- Holds an encoder magnet on the end of a turning steel shaft, so that a chip below can read the angle.
- Shaft end (datum): a 4 mm hole on the axis, 4.5 mm deep.
- Magnet: 6 mm across, 2.5 mm thick, magnetised across its diameter. Its free face must lie 3.5 mm below the datum.
- The sensor board's face is 5.7 mm below the datum; the opening round the carrier is 16.5 mm wide.
- The steel must not draw off the magnet's field.
- 54 rpm, no outside load, perhaps 100 °C.
- 500 a year, fitted by hand.

Brass isn't magnetic, so it can stand between magnet and steel, and it turns quickly from bar. The whole piece is round and needs no milling.

A cup 8 mm across and 3.5 mm high takes the magnet flush with its rim. That puts the magnet's face at the asked height when the cup stops against the shaft's end. Behind the magnet 1 mm of brass remains, and about 1 mm round it.

The stem is 3.96 mm thick and 4 mm long, half a millimetre shorter than its hole, so the cup's shoulder seats first. Stem and magnet each have 0.04 mm of play for retaining compound. At 54 rpm with no load the bond is enough, and a brittle magnet is better not pressed.

CAD program (FreeCAD, mm):

```python
"""Magnet carrier. Brass, to keep the magnet's field off the steel shaft.

Origin in the middle of the cup's open rim, 3.5 mm below the shaft's end; the stem points up, to +Z.
"""

import FreeCAD as App
import Part
from FreeCAD import Vector

LEAD_IN = 0.3
SHAFT_CHAMFER = 0.3
MAGNET_D, MAGNET_H, GLUE_GAP = 6, 2.5, 0.04
CARRIER_D = 8
CARRIER_H = 3.5
STEM_D = 4
STEM_L = 4


def bore(d, depth, lead_in):
    """A round hole up from the rim, with a lead-in and a flat floor."""
    mouth = Part.makeCone(d / 2 + lead_in, d / 2, lead_in)
    hole = Part.makeCylinder(d / 2, depth - lead_in, Vector(0, 0, lead_in))
    return mouth.fuse(hole)


d, top = STEM_D - GLUE_GAP, CARRIER_H + STEM_L

cup = Part.makeCylinder(CARRIER_D / 2, CARRIER_H)
stem = Part.makeCylinder(d / 2, STEM_L - SHAFT_CHAMFER, Vector(0, 0, CARRIER_H))
stem_end = Part.makeCone(d / 2, d / 2 - SHAFT_CHAMFER, SHAFT_CHAMFER, Vector(0, 0, top - SHAFT_CHAMFER))

carrier = cup.fuse(stem).fuse(stem_end)
carrier = carrier.cut(bore(MAGNET_D + GLUE_GAP, MAGNET_H, LEAD_IN)).removeSplitter()

result = carrier
Part.show(result)
```
